- Carries the upper half of a bench thermal cycler: heat sink, lid posts, drip tray and housing.
- Datum: x from centre, y from the unit's rear.
- Side walls below: M4 threads at x ±108.5, y 50/190.
- Heat sink below, 150 x 148, centred at y 135: M4 threads at x ±36, y 66/204.
- A circuit board lies within the deck's thickness: 136 x 104 at y 135, with ears to x ±94 over y 85 to 119.
- Four posts on top, each held from below by an M4 screw with a 12 mm washer against the deck: tenons 9.5 mm round, 6 across flats facing x, 3.5 long. Hinge: x ±49.5, y 24.15. Lock: x ±90.5, y 135.
- M3 screws from above: tray x ±58, y 73/197; housing x ±106, y 20/218.
- Through it: 9 mm hose at x 86, y 181; 31 mm flat cable at x −20, y 33.
- The lock lifts with 250 N, 125 a post.
- Room: x ±119, y from 14.5.
- 1,500 a year.

Everything above and below meets at this plate, so it is one flat piece, 230 x 233 mm, laser-cut from 5052-H32 and then drilled and tapped. In aluminium it weighs about 0.39 kg; steel of the same thickness would be nearly three times that.

The thickness is 4 mm. It gives the M3 screws of tray and housing seven and eight turns of thread, so they need no nuts. It is also 0.5 mm more than the posts' tenons, so each post screw pulls the shoulder down hard on the deck. The lock posts need that, as each is lifted with 125 N.

The post holes have two flats, 6.15 mm apart for the 6 mm tenon. A post can't turn while its screw is tightened, and its cross hole stays in line.

The main opening is 138 x 106, 1 mm clear of the board all round, with a 191 x 36 cut for the ears. Holes for sink and side-wall screws are 4.5 and 5 mm, which leaves play to line the parts up.

CAD program (CadQuery, mm):

```python
"""Deck."""

import cadquery as cq

HOUSING_SCREWS = [(x, y) for x in (-106, 106) for y in (20, 218)]
HINGE_Y = 24
ROD_D = 3
ROD_PLAY = 0.1
POST_X = 49.5
POST_D = 9.5
POST_BORE = 3.2
TENON = (6, 3.5)
FLEX_X, FLEX_Y, FLEX_W = -20, 33, 31
FLEX_SLOT = (FLEX_W + 4, 4)
DECK_HALF = 115
DECK_Y = (15, 248)
DECK_T = 4
DECK_SCREWS = [(x, y) for x in (-108.5, 108.5) for y in (50, 190)]
BLOCK_Y = 135
PITCH = 9
SINK_SCREWS, BEZEL_SCREWS = ([(u, v) for u in (-x, x) for v in (-y, y)] for x, y in ((4 * PITCH, 69), (58, 62)))
GASKET = (136, 104, 4)
EAR_X = 94
EAR_Y = (-50, -16)
DRAIN_AT = (86, BLOCK_Y + 46)
HOSE_HOLE = 12
CATCH_X = 90.5


def span(size, middle=0):
    return middle - size / 2, middle + size / 2


ROD = ROD_D - ROD_PLAY
POST_Y = HINGE_Y + (POST_BORE - ROD) / 2  # the set screws press the rod to the rear of its holes
HINGE_POSTS, CATCH_POSTS = [(x, POST_Y) for x in span(2 * POST_X)], [(x, BLOCK_Y) for x in span(2 * CATCH_X)]
POSTS = HINGE_POSTS + CATCH_POSTS


def box(x, y, z, r):
    """A block over the spans x and y, from z[0] to z[1], with rounded corners."""
    return (
        cq.Workplane("XY", origin=(sum(x) / 2, sum(y) / 2, z[0]))
        .rect(x[1] - x[0], y[1] - y[0])
        .extrude(z[1] - z[0])
        .edges("|Z")
        .fillet(r)
    )


def pins(places, z, d):
    """Round bosses or holes from z[0] to z[1]."""
    return cq.Workplane("XY", origin=(0, 0, z[0])).pushPoints(places).circle(d / 2).extrude(z[1] - z[0])


def flatted(places, z, d, across):
    """Rounds with two flats."""
    flats = cq.Workplane("XY", origin=(0, 0, z[0])).pushPoints(places).rect(across, 2 * d).extrude(z[1] - z[0])
    return pins(places, z, d).intersect(flats)


DECK_HOLES = {3: HOUSING_SCREWS + [(x, BLOCK_Y + y) for x, y in BEZEL_SCREWS], 4.5: [(x, BLOCK_Y + y) for x, y in SINK_SCREWS], 5: DECK_SCREWS, HOSE_HOLE: [DRAIN_AT]}

deck = (
    box(span(2 * DECK_HALF), DECK_Y, (0, DECK_T), 4)
    .cut(box(span(GASKET[0] + 2), span(GASKET[1] + 2, BLOCK_Y), (0, DECK_T), 3))
    .cut(box(span(2 * EAR_X + 3), (BLOCK_Y + EAR_Y[0] - 1, BLOCK_Y + EAR_Y[1] + 1), (0, DECK_T), 3))
    .cut(box(span(FLEX_SLOT[0], FLEX_X), span(FLEX_SLOT[1] + 0.5, FLEX_Y), (0, DECK_T), 1.5))
    .cut(flatted(POSTS, (0, DECK_T), POST_D + 0.3, TENON[0] + 0.15))
)
for d, places in DECK_HOLES.items():
    deck = deck.cut(pins(places, (0, DECK_T), d))

result = deck
```
